We need the fork of a swivelling front wheel for a robot mower, 60,000 a year. Heights count from level ground, lengths from the vertical swivel axis.

The wheel is 70 mm in diameter with a 26 mm tread and a 28.4 mm hub. It runs on a 6 mm pin 20 mm behind the axis, at height 35. The pin has 36.1 mm between its head and its clip. An 8 mm steel stem on the swivel axis must be held fast from height 72 up to 84; its 12 mm head, 2.5 thick, lies below 72. At 84 a 16 mm washer bears on the fork.

Everything that swivels must stay within 58 mm of the axis and, away from the stem, below height 83. At worst the wheel's pin takes 100 N upward and 70 N backward together. Mud, wet grass and stones are daily fare.

The hard spot is the stem's seat, not the cheeks. Round the middle of the 12 mm seat the wheel's forces make 100 x 20 + 70 x 43 = 5.0 N m. The pressure at its ends is then about 6 x 5010 / (12² x 8) = 26 MPa. That suits PA6-GF30, which also stands knocks from stones, and moulding gives cheeks, crown and seat in one piece.

The seat is 7.94 mm for a press fit on the 8 mm stem, in a boss with 3.8 mm walls. The crown at its foot is 3.6 mm thick and stays about 2 mm above the wheel.

The cheeks are 36 mm apart outside, to suit the pin. The gap between them widens downward so that its core can draw. At the pin it leaves about 0.4 mm beside each end of the hub, and cheeks 3.4 mm thick. They slant back from the crown to the pin, which gives the trail.

The model, in build123d:

```python
"""Caster fork."""

from math import radians, tan
from build123d import *

CASTER_R = 35
TRAIL = 20
STEM_D = 8
STEM_Z = (72, 119)
FORK_TOP = 84
AXLE_D = 6
FORK_HALF = 18


def polygon(points, r=0):
    face = Face(Wire.make_polygon([(*p, 0) for p in points]))
    face = face if face.normal_at().Z > 0 else Face(Wire.make_polygon([(*p, 0) for p in points[::-1]]))
    return face.fillet_2d(r, face.vertices()) if r else face


def oblong(x0, x1, y0, y1, r=0):
    return polygon([(x0, y0), (x1, y0), (x1, y1), (x0, y1)], r)


def drafted(face, z0, z1, draft=1):
    """A prism that has this outline at z0 and narrows toward z1."""
    height = abs(z1 - z0)
    solid = Solid.extrude_taper(face, (0, 0, height), draft) if draft else Solid.extrude(face, (0, 0, height))
    return Pos(0, 0, z0) * (solid if z1 > z0 else solid.mirror(Plane.XY))


def peg(x, y, z0, z1, d, draft=0.6):
    """A round boss or hole that has the diameter d at z0 and narrows toward z1."""
    height, base = abs(z1 - z0), Plane((x, y, z0), x_dir=(1, 0, 0), z_dir=(0, 0, z1 - z0))
    return Solid.make_cone(d / 2, d / 2 - height * tan(radians(draft)), height, base) if draft else Solid.make_cylinder(d / 2, height, base)


def rod(a, b, d):
    way = Vector(b) - Vector(a)
    return Solid.make_cylinder(d / 2, way.length, Plane(a, z_dir=way))


CUT = Mode.SUBTRACT


def fork_gap():
    return drafted(oblong(-40, 60, -FORK_HALF + 3, FORK_HALF - 3), 0, STEM_Z[0], 0.6)


crown = STEM_Z[0] + 3.6
side = polygon([(-13, crown), (-13, crown - 12), (TRAIL - 9, CASTER_R - 8), (TRAIL + 9, CASTER_R - 8), (TRAIL + 6, crown - 16), (15, crown)], 5)
with BuildPart() as fork:
    add([Plane.XZ * drafted(side, 0, s * FORK_HALF) for s in (-1, 1)])
    add(peg(0, 0, STEM_Z[0], FORK_TOP, 15.6, 0))
    add([fork_gap(), peg(0, 0, STEM_Z[0], FORK_TOP, STEM_D - 0.06, 0), rod((TRAIL, -30, CASTER_R), (TRAIL, 30, CASTER_R), AXLE_D + 0.1)], mode=CUT)

result = fork.part
```
